A service panel hangs from two hinges on its thin top flange. This part must carry their load to the panel's side walls.

Measured from the panel's centreline and the flange's rear edge:
- The flange is 1.2 mm steel, with 1,097.6 mm between the side walls.
- Each hinge has two M4 screws, entering from above at 452 and 508 mm left or right, 12.5 mm from the edge. They need threads under the flange.
- Electrical fittings start 25 mm from the edge.
- Gas springs and panel weight together put 400 N on each hinge, along the panel's height when shut.
- A fixed rail stands just behind the edge, so nothing may project past it.
- Indoor, dry, with the panel opened for service.
- Yearly quantity: 1,000.

The load must travel sideways from the hinges, so the thin flange needs a beam beneath it. I fold an angle from 2 mm DC01 and weld it inside the panel before powder coating.

It is 1,097.2 mm long, leaving 0.2 mm at each side wall for welding. The 22 mm foot lies under the flange, starting 0.5 mm inside its rear edge. It stops short of the electrical fittings. The 25 mm leg points down, giving depth in the direction of the hinge load.

Treating the ends as simple supports, the moment at the inner screw is 400 x 97 - 200 x 56 = 27,600 N mm. Less the screw's hole, the angle's section modulus there is about 300 mm³, so stress is 92 MPa.

Four 5.4 mm holes, 12 mm from the leg's outer face, take M4 clinch nuts. The hinge screws then clamp flange and bar together.

The part in CadQuery (millimetres):

```python
"""Hinge bar. y = 0 lies 0.5 mm behind the flange's rear edge, z = 0 on the flange's upper face."""

import cadquery as cq

THIN = 1.2
THICK = 2
CLINCH = {3: 4.2, 4: 5.4, 5: 6.4, 6: 8.7}  # holes for self-clinching nuts
SEAM = 0.2  # gap at each side wall, which is welded shut; the beads are left out
WIDTH = 1100
HINGE_X = 480
HINGE_HOLES = (56, 26)
HINGE_BAR = (22, 25)


def angle_bar(t, foot, leg, length):
    """A folded angle along x: its foot lies under z = 0 toward -y, its leg hangs on y = 0."""
    return (
        cq.Workplane("YZ")
        .polyline([(0, 0), (0, -leg), (-t, -leg), (-t, -t), (-foot, -t), (-foot, 0)])
        .close()
        .extrude(length / 2, both=True)
        .edges("|X and >Y and >Z")
        .fillet(2 * t)
        .edges(cq.selectors.NearestToPointSelector((0, -t, -t)))
        .fillet(t)
    )


HINGE_SCREWS = [
    (side * HINGE_X + k * HINGE_HOLES[0] / 2, -HINGE_HOLES[1] / 2)
    for side in (-1, 1)
    for k in (-1, 1)
]

result = (
    angle_bar(THICK, *HINGE_BAR, WIDTH - 2 * (THIN + SEAM))
    .translate((0, -1, -THIN))
    .copyWorkplane(cq.Workplane("XY", origin=(0, 0, -THIN)))
    .pushPoints(HINGE_SCREWS)
    .hole(CLINCH[4])
)
```
